Closes the last opening above a travelling pinion, where a finger or a chip could get in between the rack and the trolley's steel plate.

- Datum: the pinion's axis, y = z = 0; x = 0 on the trolley plate.
- The rack's face runs past at x = 13, from z = 28 to 52.
- A steel channel guard, 100 wide over 3 mm walls, surrounds the pinion from below; its walls end at z = 22.
- The plate has an 80 mm bore with an 81 mm chamfer round the axis. The gearbox is bolted to the plate's far side, with its pilot in the bore; its shaft and the pinion, 64 mm over the teeth, are drawn out through it. All must stay removable.
- No working load, only knocks and chips.
- Three a year.

The guard leaves the top of the pinion open, and there the gap between plate and rack is 13 mm. An 8 mm plate welded flat to the trolley narrows it to 5 mm and still runs clear of the rack. A fingertip gets less than 10 mm into such a slot (ISO 13857), and the pinion's teeth begin 19 mm below the plate's top.

The piece is an arch, because the pinion must come out through the bore. Its opening is 88 mm wide and rises to z = 43, so it clears the 81 mm chamfer by 2.5 mm at the top and by more at the sides. The legs are 8 mm wide and stand on the guard's walls, which closes the corners. The top ends at z = 51, 1 mm below the rack's back. Over the opening the plate faces only 8 mm of the rack's height, from z = 43 to 51; the legs face nearly all of it.

It is one laser-cut outline in S235, without a bend, and is painted with the trolley.

CAD program (build123d, mm):

```python
"""Pinion hood. Here z = 0 is at the feet of the legs, 22 above the pinion's axis, and x = 0 is halfway through the thickness, 4 from the trolley plate."""

from build123d import *

GUARD = (47, 100, 60)
HOOD_T, HOOD_RISE = 8, 21
WALL = 3
CUT = Mode.SUBTRACT


def block(xs, ys, zs, mode=Mode.ADD):
    """A box between limits; a single number is a size about the origin."""
    spans = [sorted(s) if isinstance(s, tuple) else (-s / 2, s / 2) for s in (xs, ys, zs)]
    with Locations(tuple(a for a, _ in spans)):
        Box(*(b - a for a, b in spans), align=Align.MIN, mode=mode)


inner = GUARD[1] - 4 * WALL
with BuildPart() as hood:
    block(HOOD_T, inner + 2 * HOOD_T, (0, HOOD_RISE + HOOD_T))
    block(HOOD_T, inner, (0, HOOD_RISE), CUT)

result = hood.part
```
